A robot lays each wafer on this pad, and six pins then push the wafer's edge until it is centred. Datum: table axis, z = 0 at the wafer's underside.
- Wafers: 100 to 200 mm in diameter, taped, about 0.7 mm thick. They slide on the pad while the pins close.
- Base plate: 10 mm thick, top at z −10, solid within 40 mm of the axis; it can be reached from below before it is fitted.
- Robot hand: a fork 1.8 mm thick with a gap of 60 mm. It comes in level, sinks round the pad to let go of the wafer, and draws back under it.
- A suction pad then presses on the wafer from above with about 12 N: 7 N of its own weight and 5 N of spring.
- Clean room, dry, 20 to 25 °C.
- One in each of 60 machines a year.

The wafer has to slide here without being scratched, so the pad is acetal: slippery, softer than silicon, and in no need of a coating that could flake. It is turned from bar, since 60 a year don't pay for a mould.

The robot's fork limits the diameter. A pad of 52 mm leaves 4 mm on each side in the 60 mm gap. Its height of 10 mm lets the 1.8 mm hand sink well below the wafer before it draws back.

The top edge has a 1 mm chamfer, so that a tape or wafer doesn't catch on it while the pins push.

Strength isn't a question: 12 N on a face 50 mm wide is 12 / 1960 = 0.006 MPa.

Two M3 screws hold the pad from below, 32 mm apart. Their holes end 2 mm under the top, which leaves the face whole, with no screw head or hole to mark the wafer or gather dust.

The model, in build123d:

```python
"""Centring pad, at its height in the machine: z = 0 is the floor, and the wafer's underside lies at z = 885."""

import math
from dataclasses import dataclass, replace
from build123d import *

X, Y, Z = Vector(1, 0, 0), Vector(0, 1, 0), Vector(0, 0, 1)
CUT = Mode.SUBTRACT


def polar(radius, angle):
    return radius * math.cos(math.radians(angle)), radius * math.sin(math.radians(angle))


def circle(diameter, count, z, start=0, centre=(0, 0)):
    """Points on a bolt circle."""
    return [(centre[0] + x, centre[1] + y, z) for x, y in (polar(diameter / 2, start + 360 * k / count) for k in range(count))]


def facing(origin, z_way, x_way=None):
    """The place at origin whose z axis points along z_way."""
    return Location(Plane(origin, x_way or (Y if abs(z_way.X) > 0.9 else X), z_way))


@dataclass(frozen=True)
class Screws:
    """A set of like screws, which gives the holes of both pieces and the places of the screws."""
    m: float
    length: float
    grip: float  # from the head's seat to the start of the thread
    seats: list
    out: Vector = None  # the way the heads look; up if left out
    sink: float = 0  # depth of the counterbore
    head: str = "Cap"
    nut: str = ""  # "Slot", "Clinch" or "Hex" where the thread isn't in the piece
    slot: Vector = None  # the way the profile's slot runs

    def places(self, depth=0):
        return [facing(seat, self.out or Z, self.slot) * Pos(0, 0, -depth) for seat in self.seats]

    def toward(self, way):
        """Those of the set that lie on one side of the origin."""
        return replace(self, seats=[s for s in self.seats if way.dot(Vector(s)) > 1])

    def diagonal(self):
        """Two opposite corners of a set of four, where the load is light."""
        return replace(self, seats=self.seats[::3])

    def at(self, *places):
        """The same set on each of several units that are placed alike."""
        turn = lambda way: way and (Rot(*places[0].orientation) * Pos(way)).position
        return replace(self, seats=[tuple((p * Pos(s)).position) for p in places for s in self.seats], out=turn(self.out or Z), slot=turn(self.slot))


PITCH = {2: 0.4, 3: 0.5, 4: 0.7, 5: 0.8, 6: 1, 8: 1.25, 10: 1.5, 12: 1.75, 16: 2, 24: 3}
CLEAR = {2: 2.4, 3: 3.4, 4: 4.5, 5: 5.5, 6: 6.6, 8: 9, 10: 11, 12: 13.5, 16: 17.5}
CLINCH_NUT = {4: (7.9, 5.4), 5: (8.7, 6.4)}  # body, shank
WORK_Z = 885  # face of the chucks, the centring pad and the spinner
STAND_Z = (865, 875)
CENTRING_PAD_D = 52
CENTRING_PAD_SCREWS = Screws(3, 16, 10, circle(32, 2, STAND_Z[0]), -Z)
SKETCH_PLANE = {"x": Plane.YZ, "y": Plane.XZ, "z": Plane.XY}  # sketch coordinates: (y, z), (x, z), (x, y)
ALONG = {"x": X, "y": Y, "z": Z}
TAPPED = []  # mouth, diameter, pitch and depth of each thread that has been drawn


def pad(face, axis, ends, mode=Mode.ADD):
    """Extrudes a sketch between two coordinates on an axis."""
    extrude(Pos(ALONG[axis] * min(ends)) * (SKETCH_PLANE[axis] * face), abs(ends[1] - ends[0]), dir=ALONG[axis], mode=mode)


def disc(d, ends, mode=Mode.ADD, at=((0, 0),), axis="z", bore=0):
    """Round bosses, rings or holes along an axis."""
    with BuildSketch(mode=Mode.PRIVATE) as sketch:
        with Locations(*[p[:2] for p in at]):
            Circle(d / 2)
            if bore:
                Circle(bore / 2, mode=CUT)
    pad(sketch.sketch, axis, ends, mode)


def spun(*corners):
    """The solid of an outline of (diameter, z) corners about z."""
    return Solid.revolve(Face(Wire.make_polygon([(d / 2, 0, z) for d, z in corners])), 360, Axis.Z)


def turned(*corners, mode=Mode.ADD, at=(Location(),)):
    add([place * spun(*corners) for place in at], mode=mode)


def stairs(z, steps):
    """The corners of steps that start at z; each step is (diameter, the z where it ends)."""
    return [(d, level) for (d, end), start in zip(steps, [z, *(end for _, end in steps)]) for level in (start, end)]


def stepped(z, *steps, mode=Mode.ADD, at=(Location(),)):
    """A stepped shaft or bore."""
    turned((0, z), *stairs(z, steps), (0, steps[-1][1]), mode=mode, at=at)


def core_size(d, pitch):
    return round(d - pitch + 0.01, 1)


def threaded(d, pitch, depth, mouths, blind=True):
    """Tapped holes; blind ones are drilled two pitches deeper."""
    stepped(-depth - 2 * pitch * blind, *[(core_size(d, pitch), -depth)] * blind, (d, 0), mode=CUT, at=mouths)
    TAPPED.extend((mouth, d, pitch, depth) for mouth in mouths)


def tap(*sets, through=0):
    """The tapped holes of screws, blind or through a plate of that thickness, or the holes at their nuts."""
    for s in sets:
        if s.nut:
            stepped(-s.grip, (CLINCH_NUT[s.m][1] if s.nut == "Clinch" else CLEAR[s.m], 0), mode=CUT, at=s.places())
        else:
            threaded(s.m, PITCH[s.m], through or s.length - s.grip + 2 * PITCH[s.m], s.places(s.grip), not through)


with BuildPart() as seat:
    disc(CENTRING_PAD_D, (STAND_Z[1], WORK_Z))
    chamfer(seat.edges().group_by(Axis.Z)[-1], 1)
    tap(CENTRING_PAD_SCREWS)

result = seat.part
```
